- Holds three plug headers in a servo motor's terminal box, fitted by hand without tools. Datum: its seat on the box frame, at the box's centre; plugs come from -y.
- Frame: recess 43 mm wide, side ledges 1.5 mm wide, a deck ahead of y -23.5, two M3 screws at x ±17.5, y 0.
- Headers (x; width × height × length), rear faces at y 21.5: power (-11.5; 11.4 × 11.4 × 23.9), brake (0; 6.85 × 6.85 × 16.9), feedback (12.3; 13.4 × 6.5 × 17). Each has a stop underneath, 1.4 mm wide and 1 mm high, at y 19.4.
- Lead slack lies below, in a pocket 9.5 mm deep at the middle. Phase leads must stay apart from signal leads.
- Lid ceiling: 22 mm up.
- Up to 700 V at the power header, warm; 10,000 a year.

Snap fits, insulation and fire resistance point to one moulding in flame-retardant PA6-GF30.

- The base is a 2 mm plate, 42.4 mm wide, so it drops into the recess with 0.3 mm a side.
- Three cross ribs lift the headers 3.5 mm. The rear two stand either side of each header's stop and take the push and pull of plugging.
- Each header has a pair of hooks, about 3.6 mm wide, that catch 0.45 mm over its top edges. The shortest bend over about 10 mm. At 1.3 mm thick the strain is 1.5 × 1.3 × 0.45 / 10² = 0.9 %, which this material stands.
- A window below each barb lets the mould's blades form it from underneath, so no slides are needed.
- Under the plate a rib 9 mm deep and 29 mm long parts phase leads from signal leads, and ends just above the pocket's floor.

CAD program (build123d, mm):

```python
"""Terminal carrier."""

from math import radians, tan
from build123d import *

LEAD_IN = 0.5
EDGE_R = 1.5
M3_HOLE = 3.4
OPEN_W = 43
CARRIER_SCREW_X = 17.5
CARRIER_T, CARRIER_PLAY, CARRIER_FRONT, HEADER_REAR = 2, 0.3, -24.5, 21.5
REST_T = 1.2
REST_H = 3.5
REST_Y = (5.5, 18, 20.8)
HOOK_T, HOOK_W, HOOK_PLAY, BARB, BARB_H, HOOK_WINDOW = 1.2, 3.6, 0.1, 0.45, 2, 2.4
DIVIDER_X, DIVIDER_Y, DIVIDER_L, DIVIDER_H = -2.6, -3.5, 29, 9  # underneath, between phase and signal leads
HEADERS = {  # x, columns, pitch, width, height, length, y of its hooks; two rows each
    "Power": (-11.5, 2, 4.2, 11.4, 11.4, 23.9, 9.1),  # X1, for a Mini-Fit Jr receptacle 39-01-2040
    "Brake": (0, 2, 3, 6.85, 6.85, 16.9, 14.4),  # X2, for a Micro-Fit 3.0 receptacle 43025-0400
    "Feedback": (12.3, 5, 2.5, 13.4, 6.5, 17, 9.1)}  # X3, for a Nano-Fit receptacle 105308-1210
CARRIER_SCREWS = [(-CARRIER_SCREW_X, 0), (CARRIER_SCREW_X, 0)]


def hook_planes():
    """One plane for each snap hook, on its inner face at the carrier's underside; x points away from the header."""
    return [(Plane(origin=(x + side * (width / 2 + HOOK_PLAY), y, 0), x_dir=(side, 0, 0), z_dir=(0, 0, 1)), CARRIER_T + REST_H + height + 0.05)
            for x, _, _, width, height, _, y in HEADERS.values() for side in (-1, 1)]


def hook_windows():
    """The room under each barb, open downward through the carrier."""
    with BuildPart() as windows:
        for plane, height in hook_planes():
            with BuildSketch(plane):
                with Locations((0.2, 0)):
                    Rectangle(HOOK_WINDOW, HOOK_W + 0.6, align=(Align.MAX, Align.CENTER))
            with BuildSketch(plane.offset(height)):
                Rectangle(HOOK_WINDOW - 1, HOOK_W, align=(Align.MAX, Align.CENTER))
            loft()
    return windows.part


def hook(height):
    """Along z from the carrier's underside; the barb's ramp is at 30 degrees."""
    catch = -BARB - HOOK_PLAY
    with BuildPart() as part:
        with BuildSketch(Plane.XZ):
            Polygon((0, 0), (HOOK_T + 0.3, 0), (HOOK_T, height + BARB_H), (catch + (BARB_H - 0.4) * tan(radians(30)), height + BARB_H),
                    (catch, height + 0.4), (catch, height), (0, height), align=None)
        extrude(amount=HOOK_W, both=True)
        with BuildSketch(Plane.YZ):
            Trapezoid(HOOK_W + 0.2, height + BARB_H, 89, align=(Align.CENTER, Align.MIN))
        extrude(amount=HOOK_W, both=True, mode=Mode.INTERSECT)
    return part.part


width = OPEN_W - 2 * CARRIER_PLAY
with BuildPart() as carrier:
    with BuildSketch():
        with Locations((0, CARRIER_FRONT)):
            RectangleRounded(width, HEADER_REAR + LEAD_IN - CARRIER_FRONT, EDGE_R, align=(Align.CENTER, Align.MIN))
        with Locations(*CARRIER_SCREWS):
            Circle(M3_HOLE / 2, mode=Mode.SUBTRACT)
    extrude(amount=CARRIER_T)
    with BuildSketch(Plane.XY.offset(CARRIER_T)):
        with Locations(*[(0, y) for y in REST_Y]):
            Rectangle(width - 2 * EDGE_R, REST_T)
    extrude(amount=REST_H, taper=1)
    for plane, height in hook_planes():
        add(plane.location * hook(height))
    add(hook_windows(), mode=Mode.SUBTRACT)
    with BuildSketch():
        with Locations((DIVIDER_X, DIVIDER_Y)):
            Rectangle(REST_T + 0.2, DIVIDER_L)
    extrude(amount=-DIVIDER_H, taper=1)

result = carrier.part
```
